- Holds the light source of an optical encoder, supports its board and keeps dust off its disc.
- Datum: bracket face, z = 0, with a 22 mm centring hole on the shaft axis.
- Bracket: M2 threads at radius 20.2 mm, at 90°, 210° and 330°; 2.5 mm dowels at 0° and 180°, same radius, rising to z = 12.
- Board: underside at z = 9.5, clamped by the same M2 screws. This height sets a 0.6 mm optical gap and must not creep.
- Disc: 32 mm across, underside at z = 6.7, up to 6000 rpm; its hub is 18 mm across and goes in from the board's side.
- LED: at radius 14 mm, 270°; can 4.7 mm, rim 5.4 × 0.4 mm with its underside at z = 1.6. Its legs run outward to radius 20 mm, then up to the board.
- Room: 47 mm across. About 90 °C.
- 50,000 a year.

The optical gap hangs on one height, so metal sets it. Three brass sleeves, 9.5 mm long, carry the screw force from board to bracket. PBT-GF30 moulded round them does the rest.

- A ring wall, 34 mm inside at its foot and 1.2 mm thick at the top, rises to the board. It clears the disc by 1 mm all round and closes its space against dust. The floor is 2.8 mm thick for the sake of the LED's pocket, which is 2 mm deep: a 2 mm floor would leave it open in two corners between the LED's boss and the wall, each about 0.25 × 0.2 mm. So 0.8 mm lies over the pocket.
- A lip 21.8 mm across drops 1.2 mm into the bracket's hole and centres the holder. The dowels only set its angle, through holes with 0.2 mm play.
- The LED enters from below into a 4.9 mm hole. Its rim stops at z = 2, which fixes its height. The pocket runs on outward beneath the wall, so the legs reach the board outside the disc's space.
- The LED's boss ends at z = 5.4, 1.3 mm below the disc.
- Walls are drafted, so the piece leaves a two-part mould.

CAD program (CadQuery, mm):

```python
"""Encoder holder. z = 0 lies on the rear bracket's land."""

import math
import cadquery as cq

LEAD = 0.3  # lead-in chamfer
PLAY = 0.2
DRAFT = 0.5
REAR_HOLE = 22
LAND_Z = 77
BOARD_Z = 86.5
TRACK_R = 14
HOLDER_BASE, HOLDER_BORE, HOLDER_WALL, HOLDER_LIP, HOLDER_BOSS = 2.8, 34, 1.4, 1.2, 4.8  # the base covers the LED's pocket by 0.8
HOLDER_SCREW_R, HOLDER_SCREW_ANGLE = 20.2, 90
DOWEL_D = 2.5
DOWEL_LUG = (5.1, 3)
LED_D = 4.7
LED_RIM = 5.4
LED_RIM_T = 0.4
LED_Z = 78.6
LED_BOSS = (7.6, 5.4)
HOLDER_SLEEVE = (3.2, 2.2, BOARD_Z - LAND_Z)


def polar(radius, angle):
    return radius * math.cos(math.radians(angle)), radius * math.sin(math.radians(angle))


def circle_of(radius, count, first=0):
    return [polar(radius, first + 360 * k / count) for k in range(count)]


def lean(height, angle):
    return height * math.tan(math.radians(angle))


HOLDER_SCREWS = circle_of(HOLDER_SCREW_R, 3, HOLDER_SCREW_ANGLE)
DOWELS = circle_of(HOLDER_SCREW_R, 2)


def drafted_posts(d, height, points, angle=DRAFT):
    """Round posts on z = 0: d across at the foot, with sides that lean in."""
    return cq.Workplane("XY").pushPoints(points).circle(d / 2).extrude(height, taper=angle)


def led_pocket():
    """Room under the holder for the LED's rim and legs."""
    return (
        cq.Workplane("XY")
        .center(0, -TRACK_R - LED_RIM / 2)
        .slot2D(2 * LED_RIM + 0.2, LED_RIM + 0.2, 90)
        .extrude(LED_Z + LED_RIM_T - LAND_Z, taper=DRAFT)
    )


height, bore, pilot = BOARD_Z - LAND_Z, HOLDER_BORE / 2, (REAR_HOLE - PLAY) / 2
slope, led = lean(height, 2 * DRAFT), (0, -TRACK_R)

holder = (
    cq.Workplane("XZ")
    .polyline([
        (pilot - HOLDER_LIP, -HOLDER_LIP),
        (pilot - LEAD, -HOLDER_LIP),
        (pilot, LEAD - HOLDER_LIP),
        (pilot, 0),
        (bore + HOLDER_WALL + slope, 0),
        (bore + HOLDER_WALL, height),
        (bore + slope, height),
        (bore, HOLDER_BASE),
        (pilot - HOLDER_LIP + 0.05, HOLDER_BASE),
    ])
    .close()
    .revolve(360, (0, 0, 0), (0, 1, 0))
    .union(drafted_posts(HOLDER_BOSS + 2 * slope, height, HOLDER_SCREWS, 2 * DRAFT))
    .union(drafted_posts(LED_BOSS[0], LED_BOSS[1], [led]))
    .union(drafted_posts(DOWEL_LUG[0], DOWEL_LUG[1], DOWELS))
    .cut(cq.Workplane("XY").pushPoints(HOLDER_SCREWS).circle(HOLDER_SLEEVE[0] / 2).extrude(height))
    # these holes widen upward
    .cut(drafted_posts(DOWEL_D + PLAY, DOWEL_LUG[1], DOWELS, -DRAFT))
    .cut(drafted_posts(LED_D + PLAY, LED_BOSS[1], [led], -DRAFT))
    .cut(led_pocket())
)

result = holder
```
